This piece ties a prosthetic forearm to its elbow. Origin: centre of the face where the forearm's clamp seats; z toward the hand, y toward the inside of the bend, x along the elbow axis, which lies at y 4, z -36.

The clamp has a 10 mm bore, 30 mm deep, with a slit half across it at z 11 to 12. Its M3 screw crosses at z 5, 5.7 mm off centre. The forearm must turn when the screw is slack, yet not come off.

Two elbow plates, 6.1 mm apart inside, end at z -1 and have 3.6 mm holes at y ±4.25, z -4.5. A latch spring, 4.3 mm across, pushes along y at z -10.7, with its fixed end at y 6.8. The latch sweeps the space below y -2 beyond z -7.5, and all beyond z -14. Bending is 10 N m in the y-z plane. 600 a year, near sweat.

The forearm has to swivel on one end while two plates grip the other, so this is a round shank with a flat tang, turned from 17-4 PH stainless bar, milled and passivated. Blackened 42CrMo4 would carry the load too, but blackening won't hold off sweat, and rust would seize the shank, which has only 0.04 mm of play in its bore. The bar is bought aged to H1150: it yields above 700 MPa, and no later heat treatment shifts the sizes.

The shank is 9.96 mm and 24 mm long, which carries it well past the clamp's cross slit. A groove at z 5 goes down to 8.2 mm. The screw's edge lies 4.2 mm from the centre: clear of the groove's 4.1 mm, but behind the shank's 4.98 mm, so a slack limb can't slide off. The full 10 N m at the groove gives 10,000 / 54 = 185 MPa.

The tang is 6.1 mm thick and fills the gap; a 1 mm collar stops the plates' ends. Its two rivets take 10,000 / 8.5 = 1,180 N each, in double shear. Beyond z -7.3 only the upper part remains, above y 0.5, which clears the latch. A 4.5 mm hole there, 6.3 mm deep, guides the spring.

The part in CadQuery (millimetres):

```python
"""Forearm stud, of 17-4 PH stainless steel, aged to H1150 before it is cut."""

import cadquery as cq

LEAD = 0.5  # lead-in chamfer
RUN = 0.04  # running clearance, off the shaft
CLAMP_SCREW_AT = 5
FORE_CLAMP_AT = 36
FORE_OFFSET = 4
CHEEK_GAP = 6.1
SHANK_BORE, SHANK_L = 10, 24  # the forearm turns on the shank until it is clamped; the shank bridges the clamp's cross slit
SHANK_D = SHANK_BORE - RUN
SHANK_GROOVE_D, SHANK_GROOVE_R = 8.2, 3  # the clamp screw lies in it, and keeps the limb on while it is slack
TANG_W, FORE_COLLAR_L = 16, 1  # the cheeks' ends seat on the forearm stud's collar
FORE_RIVET_D = 3.5
FORE_RIVET_AT = 31.5
FORE_RIVET_PITCH = 8.5
RIVET_PLAY = 0.1  # the rivets fill it as they are upset
TANG_END, TANG_NOSE, TANG_NOSE_UNDER = 28.7, 22.2, -3.5
LOCK_SPRING_X = -25.3
SPRING_SEAT_D = 4.5
SPRING_GUIDE_L = 6.3

FORE_RIVETS = [(-FORE_RIVET_AT, -FORE_OFFSET + side * FORE_RIVET_PITCH / 2) for side in (1, -1)]


def stud_blank(head_d, head_l):
    """The turned blank: the shank along +Z from the shoulder, and the head below it."""
    r = SHANK_D / 2
    root = 0.4
    blank = (
        cq.Workplane("XZ")
        .moveTo(0, -head_l)
        .lineTo(head_d / 2, -head_l)
        .lineTo(head_d / 2, 0)
        .lineTo(r + root, 0)
        .tangentArcPoint((r, root), relative=False)
        .lineTo(r, SHANK_L - 2 * LEAD)
        .lineTo(r - 2 * LEAD, SHANK_L)
        .lineTo(0, SHANK_L)
        .close()
        .revolve(360, (0, 0, 0), (0, 1, 0))
    )
    groove = (
        cq.Workplane("XZ")
        .moveTo(SHANK_GROOVE_D / 2 + SHANK_GROOVE_R, CLAMP_SCREW_AT)
        .circle(SHANK_GROOVE_R)
        .revolve(360, (0, 0, 0), (0, 1, 0))
    )
    return blank.cut(groove)


under, end = FORE_OFFSET + TANG_NOSE_UNDER, TANG_END - FORE_CLAMP_AT

cheeks = (
    cq.Workplane("XY", origin=(0, 0, -FORE_COLLAR_L))
    .pushPoints([(side * (CHEEK_GAP + TANG_W) / 2, 0) for side in (1, -1)])
    .rect(TANG_W, TANG_W)
    .extrude(-FORE_CLAMP_AT)
)
nose = (
    cq.Workplane("XY", origin=(0, under - TANG_W / 2, end))
    .rect(TANG_W, TANG_W)
    .extrude(-FORE_CLAMP_AT)
)
rivet_holes = (
    cq.Workplane("YZ")
    .pushPoints([(y + FORE_OFFSET, -x - FORE_CLAMP_AT) for x, y in FORE_RIVETS])
    .circle((FORE_RIVET_D + RIVET_PLAY) / 2)
    .extrude(TANG_W, both=True)
)
spring_seat = (
    cq.Workplane("XZ")
    .moveTo(0, -LOCK_SPRING_X - FORE_CLAMP_AT)
    .circle(SPRING_SEAT_D / 2)
    .extrude(-(under + SPRING_GUIDE_L))
)

result = (
    stud_blank(TANG_W, FORE_CLAMP_AT - TANG_NOSE)
    .cut(cheeks)
    .cut(nose)
    .cut(rivet_holes)
    .cut(spring_seat)
)
```
